The tiller head of a rider truck needs its underside closed. Fifty a year, handled all day with gloves.

Datum is the tilt axis: x across, y along the head toward the rider, z up.
- The upper shell meets yours at z = -8. Their shared form is a swept wing 344 mm wide, from y = 33 to 170 in the middle and 40 to 80 at the ends. Its underside is at z = -31 in the middle and -20 at the ends.
- Steel core: 8 mm plate, underside z = -22, up to 84 wide within the shell.
- Handle tube: Ø28 along x at y = 60, z = 0. From x = ±165 outward it bends toward the rider, at a 47 mm radius.
- Control head: 96 wide, from y = 150, above z = -14.
- Four 4.2 x 25 tapping screws pass up through the core into the upper shell at x = ±30, y = 92 and 128.
- A sprung Ø14 plunger presses on the core from below, between y = 78 and 100.

The wing curves in both directions, and 50 a year does not justify a mould. I print it in PA12 powder, which needs no draft or supports and survives being dropped against a wall. It comes dyed black, so scratches do not show.

The wall is 3 mm, measured along y and z; where the rear edge sweeps most, that leaves 2.4 mm square to the skin, which still prints soundly. Inside, a pocket 86 mm wide takes the core with 1 mm at each side. Four Ø14 bosses reach up to the core's underside. Each screw head sits in a 9.5 mm recess and bears on 4 mm of nylon, so tightening clamps shell against steel and does not bend the skin.

Where the handle leaves the shell, the rim is cut to a 15 mm radius, 1 mm clear of the straight tube. The tube's bend begins 7 mm inside the shell's end, so on the rider's side the gap narrows to 0.4 mm at the outer face. The 4.8 mm screw holes leave 0.3 mm of play: push the shell toward the rider while tightening. A slot 20 x 30 mm lets the plunger reach the core as the head tilts. The rear edge is notched 97 mm wide for the control head.

CAD program (CadQuery, mm):

```python
"""Lower shell."""

import cadquery as cq

SIDES = (-1, 1)  # left, right


def corners_of(a, b, centre=(0, 0)):
    return [(centre[0] + i * a / 2, centre[1] + j * b / 2) for i in SIDES for j in SIDES]


PLUNGER_Y = 92
HANDLE_D = 28
HANDLE_Y = 60
CORE_T, SHELL_WALL, SHELL_SPLIT = 8, 3, -8
CORE_Z = -HANDLE_D / 2 - CORE_T
SHELL_ROWS = [(0, 33, 170, -31, 33), (43, 33, 163, -30, 32), (86, 34, 135, -27, 28), (129, 37, 102, -23, 23), (172, 40, 80, -20, 20)]  # x, y0, y1, z0, z1
SHELL_SCREWS = corners_of(60, 36, (0, 110))
CONTROL_Y = (150, 265)


def panel(x, y0, y1, z0, z1, radius):
    """A rounded rectangle between its edges, seen from the side."""
    wire = cq.Workplane("YZ", origin=(x, (y0 + y1) / 2, (z0 + z1) / 2)).rect(y1 - y0, z1 - z0).val()
    return wire.fillet2D(radius, wire.Vertices())


def block(x0, x1, y0, y1, z0, z1):
    return cq.Workplane("XY", origin=(x0, y0, z0)).box(x1 - x0, y1 - y0, z1 - z0, centered=False)


def rounds(z, points, d, length):
    """Round bosses that start at the points and go down."""
    return cq.Workplane("XY", origin=(0, 0, z)).pushPoints(points).circle(d / 2).extrude(-length)


def wing_form(inset):
    """The swept wing of the tiller's head."""
    rows = [(-x, *rest) for x, *rest in SHELL_ROWS[:0:-1]] + SHELL_ROWS
    sections = [
        panel(x, y0 + inset, y1 - inset, z0 + inset, z1 - inset, min(0.44 * (z1 - z0), 20) - inset)
        for x, y0, y1, z0, z1 in rows
    ]
    return cq.Workplane(obj=cq.Solid.makeLoft(sections))


end = SHELL_ROWS[-1][0]
seat = CORE_Z
room = wing_form(SHELL_WALL).intersect(block(3 - end, end - 3, 0, 200, -50, 50))
handle = cq.Workplane("YZ", origin=(-200, HANDLE_Y, 0)).circle((HANDLE_D + 2) / 2).extrude(400)

# the plunger's window
window = block(-10, 10, PLUNGER_Y - 20, PLUNGER_Y + 10, CORE_Z - 15, CORE_Z).edges("|Z").fillet(4)

shell = (
    wing_form(0)
    .cut(room)
    .intersect(block(-200, 200, 0, 200, -50, SHELL_SPLIT))
    .cut(handle)
    .union(rounds(seat, SHELL_SCREWS, 14, 7))
    .cut(rounds(seat, SHELL_SCREWS, 4.8, 4))
    .cut(rounds(seat - 4, SHELL_SCREWS, 9.5, 10))
    .cut(block(-43, 43, 20, 200, CORE_Z, 0))
    .cut(window)
    .cut(block(-48.5, 48.5, CONTROL_Y[0] - 0.5, 200, CORE_Z + CORE_T - 0.5, 0))
)

result = shell
```
